The left front lamp of an outdoor robot needs a lens that covers its LED strip and spreads the light. One per robot, 120 a year.

Datum: robot centre at floor level; nose toward -x, left toward -y.
- In plan, 440 mm up, the body's line crosses the nose at x = -562. It turns at y = -178 with a 70 mm radius and runs to (-385, -308), where a 380 mm radius leads into the straight side. The nose and side walls lean inward by 4 degrees, the slanting wall between them by 5.
- The plastic nose, to which the lens is fixed, lies 3 mm inside this line. It has an earthed dissipative coat.
- The potted LED strip, 10 mm high and 3 mm thick, follows the nose from x = -535 to -425, at about z = 476.
- A cowl's edge passes above, at z = 503 back to x = -405, then falling to 484 at x = -345.

Gas may be present, so the face must not hold a charge.

The lens wraps a curved, leaning corner. A mould for 120 a year isn't worth making, so it is printed in opal resin, which also hides the single LEDs.

Its back follows the nose and has a pocket for the strip. Its front stands 2.5 mm outside the body's line. That leaves 2.2 mm of resin over the pocket and 5.5 mm round it. The thick border gives a glue land of at least 6.5 mm above and below the pocket.

The pocket has 0.3 mm of room above and below the strip and in depth. A pocket exactly as large as the strip would have no room for the scatter of either, so the strip might keep the lens off its glue land. At each end the room is 1 mm, since the strip is some 130 mm long and its length scatters more.

Seen from the side, the lens is about 25 mm high. It starts on the rounded nose corner and ends in a slanted edge between x = -420 and -390. Its top stays at least 12 mm below the cowl. The outline's two rear corners have 2 mm radii. The front end is cut straight at y = -176, which leaves its two corners sharp; they are sanded round before the lens is lacquered.

Bare resin could charge up, so a clear dissipative lacquer of under 1 gigaohm covers it, edges and glue land included. The glue must be conductive, to join the lacquer to the nose's earthed coat; on ordinary glue the lacquer would be insulated and could hold a charge itself.

The part in build123d (millimetres):

```python
"""Left lamp lens."""

import functools
import math
from build123d import *

SHELL = 3
LEAN = 4
WAIST_Y = 308
WAIST_Z = 440
NOSE_X = -562
DECK_Z = 632
FLANK_R = 380
NOSE_R = 70
FLANK_X = -385
NOSE_Y = 178
LAMP = [(-556, 490), (-556, 464), (-420, 462), (-390, 486)]
LAMP_STRIP, LAMP_INNER_Y = [(-535, 482), (-535, 472), (-425, 470), (-425, 480)], 176
STRIP_ROOM, STRIP_END_ROOM = 0.3, 1  # for the scatter of print and strip: above, below and in depth, and at each end
LAMP_POCKET = [(x + a * STRIP_END_ROOM, z + b * STRIP_ROOM) for (x, z), (a, b) in zip(LAMP_STRIP, [(-1, 1), (-1, -1), (1, -1), (1, 1)])]


def side_y(z, level=0):
    return WAIST_Y - (z - WAIST_Z) * math.tan(math.radians(LEAN)) + level / math.cos(math.radians(LEAN))


def nose_x(z, level=0):
    return NOSE_X + WAIST_Y - side_y(z, level)


def outline(points, radius=0, plane=Plane.XY):
    face = Face(Wire.make_polygon(points))
    face = face if face.normal_at().Z > 0 else Face(Wire.make_polygon(points[::-1]))
    return plane * (face.fillet_2d(radius, face.vertices()) if radius else face)


def facets(table, level):
    """The planes of facets on both sides, facing out and moved out by level."""
    for points in table:
        for s in (1, -1):
            a, b, c = (Vector(x, s * y, z) for x, y, z in points)
            n = (b - a).cross(c - a).normalized()
            n = n if n.dot(a - Vector(0, 0, WAIST_Z)) > 0 else -n
            if s > 0 or abs(n.Y) > 1e-6:
                yield Plane(a + n * level, z_dir=n)


SIDE_WALL = ((0, WAIST_Y, WAIST_Z), (100, WAIST_Y, WAIST_Z), (0, side_y(DECK_Z), DECK_Z))
FLANK_WALL = ((FLANK_X, WAIST_Y, WAIST_Z), (NOSE_X, NOSE_Y, WAIST_Z), (FLANK_X + 10, side_y(DECK_Z), DECK_Z))
NOSE_WALL = ((NOSE_X, 0, WAIST_Z), (NOSE_X, 100, WAIST_Z), (nose_x(DECK_Z), 0, DECK_Z))
SKIN_Z, SKIN_END_X, FAR = 340, 300, 720  # the skin runs on past the trimmed edges


@functools.cache
def front_walls(level):
    """Sides, tapering flanks and nose, before the top is shaped. Level 0 is the outside of the cowl."""
    with BuildPart(mode=Mode.PRIVATE) as walls:
        extrude(outline([(-FAR, SKIN_Z), (SKIN_END_X, SKIN_Z), (SKIN_END_X, DECK_Z + level), (-FAR, DECK_Z + level)], plane=Plane.XZ), FAR / 2, both=True)
        for plane in facets([SIDE_WALL, FLANK_WALL, NOSE_WALL], level):
            split(bisect_by=plane, keep=Keep.BOTTOM)
        for x, r in ((FLANK_X, FLANK_R), (NOSE_X, NOSE_R)):
            fillet([e for e in walls.edges() if abs(e.center().X - x) < 15 and abs((e % 0.5).Z) > 0.9], r + level)
    return walls.part


def lamp_layer(points, outer):
    """What stands on the left corner of the nose within the points, out to that level."""
    with BuildPart(mode=Mode.PRIVATE) as layer:
        extrude(outline(points, 2, Plane.XZ.offset(LAMP_INNER_Y)), WAIST_Y)
        add(front_walls(outer), mode=Mode.INTERSECT)
        add(front_walls(-SHELL), mode=Mode.SUBTRACT)
    return layer.part


@functools.cache
def make_left_lamp_lens():
    with BuildPart() as lens:
        add(lamp_layer(LAMP, 2.5))
        add(lamp_layer(LAMP_POCKET, STRIP_ROOM), mode=Mode.SUBTRACT)
    return lens.part


result = make_left_lamp_lens()
```
